- Holds six leads where they enter a robot's shoulder joint. Beyond it they twist as the arm swings through 260°; on this side they must neither turn nor slide.
- Sits in a smooth steel bore, Ø60 and 44 mm long, with 3 mm chamfers.
- Datum: the bore's axis. The leads pass in two rows, 5.5 mm to each side of it, at −11, 0 and +11 mm along the row.
- First row: three cables of Ø9. Second row: Ø6, Ø9, Ø6.
- The leads already run through the bore when this part is fitted, and single leads must be replaceable.
- Grease mist, dust, 0 to 40 °C.
- Yearly need: 200.

The leads are in place first and can't be threaded through closed holes, so each hole has a slit to the rim and the cable is laid in from the side. The slits of each row run outward on its own side, and no cable has to pass another.

The plug is cut from 12 mm nitrile sheet, which withstands grease. Its outline is flat, so a water jet cuts rim, holes and 0.6 mm slits in one go, and no mould is needed for 200 a year. A laser would char rubber of this thickness.

The holes have the cables' own diameters. The rim is Ø61.5, so pushing it into the Ø60 bore squeezes the rubber by 0.75 mm all round, closes the slits and grips the leads. Between neighbouring Ø9 cables 2 mm of rubber remain. To change a lead, the plug is pulled out and opened at one slit.

The model, in FreeCAD:

```python
"""Shoulder grip."""

import FreeCAD as App
import Part
from FreeCAD import Vector

PILOT_PLAY = 0.16
GRIP = 12
SLIT = 0.6
TIGHT = 0.02  # on the shaft, at press fits
HARNESS = {"power 1": 9, "air": 6, "motor 4": 9, "motor 5": 9, "motor 6": 9, "motor 3": 9, "elbow signals": 6, "shoulder signals": 5, "encoder 1": 6, "power 2": 9, "encoder 2": 8}
TRUNNION_2_D = 82
SHOULDER_TRUNNION = [(60, 0, 3), (124, 0, 0.5), (124, 10, 0.5), (TRUNNION_2_D - PILOT_PLAY, 10), (TRUNNION_2_D - PILOT_PLAY, 26, 0.5), (80 - TIGHT, 26), (80 - TIGHT, 44, 1), (60, 44, 3)]
SHOULDER_LANES = dict(zip(("motor 4", "motor 5", "motor 6", "elbow signals", "motor 3", "air"), [(x, y) for x in (-5.5, 5.5) for y in (-11, 0, 11)]))
bore = SHOULDER_TRUNNION[0][0]
holes = [(HARNESS[name], Vector(*at, 0), 180 * (at[0] < 0)) for name, at in SHOULDER_LANES.items()]

grip = Part.makeCylinder(bore / 2 + 0.75, GRIP)
for d, at, heading in holes:
    hole = Part.makeCylinder(d / 2, GRIP, at)
    slit = Part.makeBox(bore, SLIT, GRIP, at - Vector(0, SLIT / 2, 0))
    for tool in (hole, slit):
        tool.rotate(at, Vector(0, 0, 1), heading)
        grip = grip.cut(tool)

result = grip
Part.show(result)
```
